- Holds a 2 mm sheet cover above a robot's 4 mm deck. Eight stand in each robot, and 40 robots are built a year: 320.
- Deck top to the cover's underside: 133 mm. Both sheets have 6.6 mm holes on the post's axis.
- 18 mm washers lie under the heads of the upper screws.
- Four of the posts also carry a sensor tower, whose 6 mm floor lies between the cover and the washers. They stand on a rectangle of 34 × 52 mm, and the tower's top is 268 mm above the cover. A 20 mm cable hole has its centre 23.3 mm from the nearest post's axis and must stay clear.
- Load: a shove of 200 N at the tower's top.
- Damp air under the cover, with some heat.

A plain round post does the job. It is turned from 6061 bar to 133 mm, with an M6 thread 15 mm deep in each end, so screws from below and above clamp both sheets.

Its 18 mm diameter matches the washer above, so where no tower stands the thin sheet is gripped between nearly equal faces. It also leaves 23.3 − 9 − 10 = 4.3 mm to the cable hole.

The shove tips the tower across the narrow side of 34 mm. Two posts are pulled with 200 × 268 / 34 / 2 = 788 N each. Over the 226 mm² left round the thread that is 3.5 MPa. The shove also bends the posts, as the cover stands on nothing else. If the tower's four take it all, each bears 200 / 4 × 133 = 6650 N mm at the deck, and with a section modulus of 565 mm³ that adds 12 MPa. The sum of 15 MPa is far below the 240 MPa at which 6061-T6 yields, so strength does not set the size. Both ends have a 0.5 mm chamfer. The bare alloy needs no coating under the cover.

The model, in build123d:

```python
"""Cover post."""

import math
from build123d import *

Z = Vector(0, 0, 1)
PITCH = {3: 0.5, 4: 0.7, 5: 0.8, 6: 1, 8: 1.25, 10: 1.5, 12: 1.75}  # ISO 261 coarse
POINT = math.tan(math.radians(31))  # height of a 118 degree drill point, by its radius
DECK_Z = 385
COVER_T = 2
COVER_SECTION = [(293, DECK_Z), (290, 432), (256, 492), (100, 520)]  # x, z
RIDGE_Z = COVER_SECTION[-1][1]


def outline(points, plane=Plane.XY):
    """A closed outline; a third number rounds that corner."""
    with BuildSketch(plane) as sketch:
        Polygon(*[p[:2] for p in points], align=None)
        for u, v, radius in (p for p in points if len(p) > 2):
            fillet(sketch.vertices().sort_by_distance((u, v, 0))[0], radius)
    return sketch.sketch


def turned(points, plane=Plane.XZ):
    """Half section of a round piece from (diameter, z); a third number chamfers that corner."""
    corners = [Vector(p[0] / 2, p[1]) for p in points]
    out = []
    for k, (corner, point) in enumerate(zip(corners, points)):
        neighbours = (corners[k - 1], corners[(k + 1) % len(corners)])
        out += [corner + (other - corner).normalized() * point[2] for other in neighbours] if len(point) > 2 else [corner]
    return outline([(p.X, p.Y) for p in out], plane)


def aim(point, z_dir=Z, x_dir=None):
    return Location(Plane(origin=point, x_dir=x_dir, z_dir=z_dir))


def tapped(d, depth):
    """A blind thread below z = 0, with its core hole three pitches deeper."""
    core, floor = round(d - PITCH[d] + 0.01, 1), depth + 3 * PITCH[d]
    with BuildPart() as hole:
        revolve(turned([(0, 0), (d, 0), (d, -depth), (core, -depth), (core, -floor), (0, -floor - POINT * core / 2)]), Axis.Z)
    return hole.part


length = RIDGE_Z - COVER_T - DECK_Z
with BuildPart() as post:
    revolve(turned([(0, 0), (18, 0, 0.5), (18, length, 0.5), (0, length)]), Axis.Z)
    with Locations(aim((0, 0, length)), aim((0, 0, 0), -Z)):
        add(tapped(6, 15), mode=Mode.SUBTRACT)

result = post.part
```
